A small cable box on a classroom robot needs a lid that keeps fingers out and stops the cable connector inside from rising out of its nest. The box's rim is 24.7 x 31.2 mm; from one corner, with x along the short side, its corners are rounded 4.3 mm, except 9.3 mm at (0, 31.2), and two posts level with the rim, cored for 1.7 mm thread-forming screws, stand at (21.5, 3.1) and (3.7, 23.8). The connector's top lies 6.5 mm below the rim and covers x 8.8 to 15.8 and y 8.8 to 16.8; the lid sees only hands and light tugs on the cable, indoors, and 3,000 are made a year.

Only hands and a connector load this lid, so a flat ABS moulding 2.5 mm thick is enough, and it comes out of a plain two-plate tool. The outline follows the box's rim, with a small bevel round the top.

A peg 3.6 mm across hangs 6.3 mm down over the connector. It ends 0.2 mm above it: the connector cannot leave its nest, yet the lid still seats on the rim. The two screw holes are 2 mm, with 3.5 mm recesses 1.3 mm deep that take nearly the whole head and leave 1.2 mm under it.

The top has a ring of fifteen radial slots, 1 mm wide. The sixteenth place stays solid, because a slot there would end 0.2 mm from a screw's recess.

The model, in CadQuery:

```python
"""Tower cap, the box's lid, drawn in the robot's coordinates with z up: the corner that the brief measures from lies at (-46.3, 1.2), and the rim at z = 116.5."""

import math
import cadquery as cq

DRAFT = 1
CLEAR = {1.6: 1.9, 1.7: 2, 2: 2.4, 2.2: 2.6, 2.9: 3.3, 3: 3.4}


def lean(depth, draft=DRAFT):
    """How far a drafted wall moves over that depth."""
    return abs(depth) * math.tan(math.radians(draft))


def tower(h, inset):
    """The outline of the box that the harness branches in, at height h."""
    return (
        cq.Workplane("XY", origin=(0, 0, h))
        .moveTo(-42, 0.5)
        .hLineTo(-26)
        .tangentArcPoint((5, 5))
        .vLineTo(28)
        .tangentArcPoint((-5, 5))
        .hLineTo(-37)
        .tangentArcPoint((-10, -10))
        .vLineTo(5.5)
        .tangentArcPoint((5, -5))
        .close()
        .offset2D(-inset)
    )


def downward(x, y, z):
    """A workplane that faces down."""
    return cq.Workplane(cq.Plane(origin=(x, y, z), xDir=(1, 0, 0), normal=(0, 0, -1)))


RING_Z0 = 78.5
TOWER_Z = 116.5
TOWER_CAP_T, TOWER_CAP_SUNK, TOWER_VENT = 2.5, 1.3, (-34, 16.7)
TOWER_SCREWS = [(-24.8, 4.3), (-42.6, 25)]
TOWER_FLOOR = RING_Z0 + 2.5
TRUNK_X = -34
BRANCH_Y, BRANCH_H = 22, 29  # where the trunk ends in its plug

top, rim = TOWER_Z + TOWER_CAP_T, lean(TOWER_Z - RING_Z0)
wall = TOWER_CAP_T - 0.6
cap = tower(TOWER_Z, rim).extrude(wall, taper=math.degrees(math.atan2(0.05, wall)))
cap = cap.union(tower(top - 0.6, rim + 0.05).extrude(0.6, taper=math.degrees(math.atan2(0.55, 0.6))))

# keeps the branch connector in its nest
pin = (
    downward(TRUNK_X, BRANCH_Y - 7, TOWER_Z)
    .circle(3.6 / 2)
    .extrude(TOWER_Z - (TOWER_FLOOR + BRANCH_H + 0.2), taper=DRAFT)
)
cap = cap.union(pin)

flare = 2 * lean(TOWER_CAP_T)
slot = downward((5.4 + 10) / 2, 0, top).rect(10 - 5.4 + flare, 1 + flare).extrude(TOWER_CAP_T, taper=DRAFT)
for k in range(16):
    if k != 6:
        cap = cap.cut(slot.rotate((0, 0, 0), (0, 0, 1), k * 360 / 16).translate((*TOWER_VENT, 0)))

cap = (
    cap.faces(">Z")
    .workplane(origin=(0, 0, top))
    .pushPoints(TOWER_SCREWS)
    .cboreHole(CLEAR[1.7], 3.5, TOWER_CAP_SUNK)
)

result = cap
```
